This hull is the watertight body of a field robot of about 23 kg. Datum: mid-robot at ground level, x right as seen from the front, y rear, z up. Side faces x ±128 take four axle cartridges at y ±204.75 (46 mm spigots, z 95 rear, 93.5 front, four screws on 54 mm; the front 42 mm motors reach 118 mm inwards) and skids at y ±54, z 75. The deck lies at z 136. At z 75 stand a tray (x ±68; y -138, -20, 100), sockets (x ±94, y -105) for two 40×170×78 batteries centred at y -20 and a 42 N m gearbox (feet x 22.5/34.5, y 132.75/229.75; dowels x 23, y 142.75/219.75). End faces y ±244 take camera heads (120×68, z 104) and bumpers (x ±73, z 75/123); corner guards sit at z 121, x ±106, y ±238. Water jets, knocks; 30 yearly.

The axle seats must line up across the body and the tub must not leak, so I mill it from one 6061 plate. At 30 a year a casting pattern would not pay, and the seats would need boring anyway.

The tub has 9 mm walls and a 2 mm floor. Towards the ends it narrows to 146 mm inside, which leaves corners 55 mm thick round the axle bores. Pockets from below and from the ends lighten these corners; the end pockets leave a cross of ribs. The front bores are 46 mm right through for the motors. The rear ones step down to 44 mm behind the spigot.

Side pockets 7 mm deep leave 2 mm of wall between the screwed places. The skids' threads are deeper than the wall, so bosses inside keep them blind and dry. The gearbox stands on an 8 mm rib across the floor and a sill running back from it, which carry its torque into the walls.

The model, in build123d:

```python
"""Hull."""

import math
from build123d import *

PRESS = 0.02  # a seat is so much smaller than the outer ring or dowel in it
LEAD = 0.5  # lead-in chamfer
PITCH = {2: 0.4, 2.5: 0.45, 3: 0.5, 4: 0.7, 5: 0.8, 6: 0.75, 10: 1, 12: 1, 16: 1, 24: 1}
BELT_PITCH, BELT_TEETH, PULLEY_TEETH, BELT_SLACK = 20, 64, 23, 1  # T20 belt; the front eccentric and the skid take up the slack
AXLE_Y, AXLE_Z = ((BELT_TEETH - PULLEY_TEETH) * BELT_PITCH - BELT_SLACK) / 4, 95
HULL_X, HULL_Y, HULL_BOTTOM, HULL_TOP = 128, 244, 62, 136
NOSE_X, BODY_Y, CORNER_TOP = 82, 184, 121
WALL, FLOOR = 9, 2
RIB_X, RIB_W, RIB_TOP = 68, 9, 75
PACK_X, PACK_Y, PACK = 94, -20, (40, 170, 78)
HEAD_Z = 104
BUMPER_X = 73
BUMPER_Z = 99
GUARD_AT = (106, HULL_Y - 6)
BOLT_D = 54
SPIGOT_D = 46
ECCENTRIC = 1.5
SKID_SCREW = (54, -20)
BRACKET_X = 18
BRACKET_T = 10
BRACKET_FEET, BRACKET_FOOT, BRACKET_THREAD, BRACKET_PINS, CROSS_RIB_W = (-72, 25), 9, 8.5, (-62, 15), 8
BUSH_END = 21
UNDER = (Align.CENTER, Align.CENTER, Align.MAX)
FLIP = Rot(180, 0, 0)
BOTH = (-1, 1)


def up(z):
    return Pos(0, 0, z)


def facing(origin, z, x):
    return Plane(origin, x_dir=x, z_dir=z).location


def seats(points, z=0, down=False):
    return [Pos(x, y, z) * (FLIP if down else Rot()) for x, y in points]


def four(x, y):
    return [(i * x, j * y) for i in BOTH for j in BOTH]


def circle(count, d, start=0):
    return [tuple(Vector(d / 2, 0).rotate(Axis.Z, start + 360 * k / count))[:2] for k in range(count)]


def within(frames, places, lift=0):
    return [frame * place * up(lift) for frame in frames for place in places]


def outward(side, y, x=HULL_X, z=AXLE_Z):
    return facing((side * x, y, z), (side, 0, 0), (0, side, 0))


HERE = [Location()]
AXLES = [outward(side, y) for y in (-AXLE_Y, AXLE_Y) for side in BOTH]
AXLE_SEATS = [*within(AXLES[:2], [Pos(0, -ECCENTRIC)]), *AXLES[2:]]
SIDES = [outward(side, 0) for side in BOTH]
ENDS = [facing((0, end * HULL_Y, HEAD_Z), (0, end, 0), (-end, 0, 0)) for end in BOTH]
BUMPERS = within(ENDS, seats([(side * BUMPER_X, BUMPER_Z - HEAD_Z) for side in BOTH]))
GUARDS = seats(four(*GUARD_AT), CORNER_TOP)
GEARBOX = outward(1, AXLE_Y, BRACKET_X)
DECK_SCREWS = [*(p for y in (29, 87, 145) for p in four(HULL_X - 3, y)), *four(106, BODY_Y - 3), *four(NOSE_X - 3, 222), *four(36, HULL_Y - 3)]
FLANGE_SCREWS = circle(4, BOLT_D, 45)
HEAD_SCREWS = four(55.5, 22)
BUMPER_SCREWS = [(0, -24), (0, 24)]
GUARD_SCREWS = [(-13, 0), (13, 0)]
SKID_SCREWS = [(side * SKID_SCREW[0], SKID_SCREW[1]) for side in BOTH]
TRAY_SCREWS = [(side * RIB_X, y) for side in BOTH for y in (-138, -20, 100)]
PACK_SOCKETS = seats([(side * PACK_X, PACK_Y - PACK[1] / 2) for side in BOTH], RIB_TOP)
PACK_SOCKET_SCREWS = [(0, -5), (0, -13)]
BRACKET_BASE = RIB_TOP - AXLE_Z
BRACKET_SEATS = [facing((x, BRACKET_BASE + BRACKET_FOOT, z), (0, 1, 0), (1, 0, 0)) for x in BRACKET_FEET for z in (4.5, BUSH_END - 4.5)]
BRACKET_DOWELS = [facing((x, BRACKET_BASE, BRACKET_T / 2), (0, 1, 0), (1, 0, 0)) for x in BRACKET_PINS]


def holes(places, d, depth, above=0):
    with Locations(*[place * up(above) for place in places]):
        Cylinder(d / 2, depth + above, align=UNDER, mode=Mode.SUBTRACT)


def tapped(places, size, depth):
    """A blind thread; its core hole goes three pitches deeper."""
    holes(places, size, depth)
    holes(places, round(size - PITCH[size], 2), depth + 3 * PITCH[size])


def mouths(places, d, size=LEAD):
    with Locations(*places):
        Cone(d / 2, d / 2 + size, size, align=UNDER, mode=Mode.SUBTRACT)


def outline(corners, radius=0):
    """A closed outline as a face; a third number is that corner's own radius."""
    face = Face(Wire.make_polygon([c[:2] for c in corners]))
    for x, y, *own in corners:
        if r := own[0] if own else radius:
            face = face.fillet_2d(r, [min(face.vertices(), key=lambda v: math.hypot(v.X - x, v.Y - y))])
    return face if face.normal_at().Z > 0 else -face


def prism(faces, z0, z1, mode=Mode.ADD, at=HERE):
    """Extrudes an outline, or a list of them, in one frame or in each of several."""
    faces, at = (v if isinstance(v, list) else [v] for v in (faces, at))
    extrude([frame * up(z0) * face for frame in at for face in faces], z1 - z0, mode=mode)


def panel(w, h, radius, at=(0, 0)):
    return outline([(at[0] + i * w / 2, at[1] + j * h / 2) for i, j in ((-1, -1), (1, -1), (1, 1), (-1, 1))], radius)


def mirrored(half):
    """An outline from its right half."""
    return [*half, *((-x, *rest) for x, *rest in half[::-1] if x)]


def quartered(quarter):
    return mirrored([*((x, -y, *rest) for x, y, *rest in quarter[::-1] if y), *quarter])


def plan(inset, radius, inner):
    """The hull's outline at deck height, set in by so much."""
    x, y, nose, tip = HULL_X - inset, BODY_Y - inset, NOSE_X - inset, HULL_Y - inset
    return outline(quartered([(x, y), (nose, y, inner), (nose, tip)]), radius)


with BuildPart() as hull:
    prism(panel(2 * HULL_X, 2 * HULL_Y, 3), HULL_BOTTOM, CORNER_TOP)
    prism(plan(0, 3, 7), CORNER_TOP, HULL_TOP)
    prism(plan(WALL, 10, 4), RIB_TOP, HULL_TOP, Mode.SUBTRACT)
    # The stabiliser gearbox stands on a rib from side to side and a sill from there to the rear wall
    x, y, nose, tip = HULL_X - WALL, BODY_Y - WALL, NOSE_X - WALL, HULL_Y - WALL
    before, behind = (AXLE_Y + BRACKET_FEET[0] + side * CROSS_RIB_W / 2 for side in BOTH)
    sill, foot = BRACKET_X + BRACKET_T, (BRACKET_X + BUSH_END, tip - 12)
    wells = [mirrored([(nose, -tip), (nose, -y, 4), (x, -y), (x, before)]),
             [(-x, behind), (BRACKET_X, behind), (BRACKET_X, tip), (-nose, tip), (-nose, y, 4), (-x, y)],
             [(x, behind), (x, y), (nose, y, 4), (nose, tip), (foot[0], tip), (*foot, 0.8), (sill, foot[1]), (sill, behind)]]
    prism([outline(well, 10) for well in wells], HULL_BOTTOM + FLOOR, RIB_TOP, Mode.SUBTRACT)
    for y, depth in ((-203, 6), (203, 9)):
        prism([panel(40, 50, 10, (side * 96, y)) for side in BOTH], HULL_BOTTOM, HULL_BOTTOM + depth, Mode.SUBTRACT)
    # Pads for the tray
    prism([panel(RIB_W, 22, 4, at) for at in TRAY_SCREWS], HULL_BOTTOM, RIB_TOP)
    # Pads for the packs' sockets, and bosses that keep the skids' threads blind
    prism(panel(10, 18, 4, (0, -9)), HULL_BOTTOM - RIB_TOP, 0, at=PACK_SOCKETS)
    bosses = [Pos(x, y) * Rot(0, 0, math.copysign(90, x)) for x, y in four(HULL_X - WALL, SKID_SCREW[0])]
    prism(outline(mirrored([(16, -1), (16, 0), (10, 0, 10), (5, 4, 3)])), HULL_BOTTOM, AXLE_Z + SKID_SCREW[1] + 6, at=bosses)
    tapped(within(PACK_SOCKETS, seats(PACK_SOCKET_SCREWS)), 3, 7)
    tapped(seats(TRAY_SCREWS, RIB_TOP), 3, 7)
    tapped(within([GEARBOX], BRACKET_SEATS, -BRACKET_FOOT), 4, BRACKET_THREAD)
    holes(within([GEARBOX], BRACKET_DOWELS), 4 - PRESS, 8)
    tapped(seats(DECK_SCREWS, HULL_TOP), 3, 8)
    tapped(within(GUARDS, seats(GUARD_SCREWS)), 3, 6)
    # Axle seats, in line across the hull; the front ones are bored right through, so that the motors go round with their eccentrics
    reach = HULL_X - NOSE_X + WALL + 6
    holes(AXLE_SEATS[:2], SPIGOT_D, reach)
    holes(AXLE_SEATS[2:], SPIGOT_D - 2, reach)
    holes(AXLE_SEATS[2:], SPIGOT_D, 7)
    mouths(AXLE_SEATS, SPIGOT_D, 1)
    tapped(within(AXLE_SEATS, seats(FLANGE_SCREWS)), 4, 9.5)
    # Lightening pockets in the side walls
    prism([panel(w, 58, 7, (x, -0.5)) for x, w in ((-114, 110), (0, 98), (114, 110))], -7, 0, Mode.SUBTRACT, SIDES)
    tapped(within(SIDES, seats(SKID_SCREWS)), 4, 9.2)
    # The camera windows step down under the deck's screws, whose threads stay blind
    for size in ((58, 50), (94, 38)):
        prism(panel(*size, 8), -WALL, 0, Mode.SUBTRACT, ENDS)
    # Four pockets at each corner leave a cross of ribs.
    cross = [outline(corners, 2.2) for way in BOTH for corners in ([(0, way * 1.6), (18.5, way * 23), (-18.5, way * 23)], [(way * 1.4, 0), (way * 20, -21.5), (way * 20, 21.5)])]
    prism(cross, -14, 0, Mode.SUBTRACT, within(ENDS, seats([(side * 105, 88 - HEAD_Z) for side in BOTH])))
    tapped(within(ENDS, seats(HEAD_SCREWS)), 3, 6)
    tapped(within(BUMPERS, seats(BUMPER_SCREWS)), 4, 8)

result = hull.part
```
